Beneath a camera's foot, a slip ring hangs into a slotted pedestal where spray gets in, and it must be shut in watertight. From the foot's flat underside, the ring's flange and its screw heads reach down 5.5 mm within a 44 mm circle. Its body, 22 mm in diameter, reaches 34 mm, and its leads need at least 20 mm below that to turn. The foot has four M4 threads, 6.5 mm deep, on a 73 mm circle. Two 6 mm cables must leave downward through a seal. The whole must pass a 140 mm opening, and a detector's top lies 130 mm below the foot. Nothing loads it but the cables. Each of 60 robots a year has one.

Keeping water out with one joint and one cable exit calls for a closed cup. I turn it from 6061 bar and anodise it, which gives a seamless wall and a flat sealing face for little money.

The inside is 48 mm wide and 58 mm deep. It clears the ring's flange by 2 mm all round and leaves 24 mm under the body for the leads. The wall is 4 mm.

The floor is 8 mm thick, because it carries an M20 × 1.5 thread for a standard gland with an insert for both cables. That gives five turns.

The rim widens to an 84 mm flange, 5 mm thick, with four 4.5 mm holes on the 73 mm circle. Inside the screws, a groove 3 mm wide and 1.6 mm deep squeezes a 2 mm O-ring by a fifth, so the screw holes stay outside the seal. At 66 mm deep, the cup leaves 64 mm above the detector for gland and cables.

The part in CadQuery (millimetres):

```python
"""Slip ring cup."""

import cadquery as cq

CLEAR = {3: 3.4, 4: 4.5, 5: 5.5, 6: 6.6, 8: 9, 10: 11, 12: 13.5, 16: 17.5}  # clearance holes
CUP_D, CUP_DEEP, CUP_SCREWS, CUP_GROOVE = 56, 66, 36.5, (27, 30, 1.6)  # shuts the slip ring in; its groove squeezes a 2 mm O-ring by 20%

r = CUP_D / 2
inner, outer, deep = CUP_GROOVE

flange = cq.Workplane("XY").circle(CUP_SCREWS + 5.5).extrude(-5).edges("%CIRCLE").chamfer(0.5)
body = cq.Workplane("XY").circle(r).extrude(-CUP_DEEP).faces("<Z").edges().chamfer(1)
bore = cq.Workplane("XY").circle(r - 4).extrude(8 - CUP_DEEP)
groove = cq.Workplane("XY").circle(outer).circle(inner).extrude(-deep)

cup = (
    flange.union(body)
    .cut(bore)
    .faces(">Z")
    .edges(cq.selectors.RadiusNthSelector(0))
    .chamfer(0.5)
    .cut(groove)
)
cup = (
    cup.copyWorkplane(cq.Workplane("XY"))
    .pushPoints([(0, 0)])
    .hole(20)  # M20 x 1.5
    .polarArray(CUP_SCREWS, 45, 360, 4)
    .hole(CLEAR[4])
)

result = cup
```
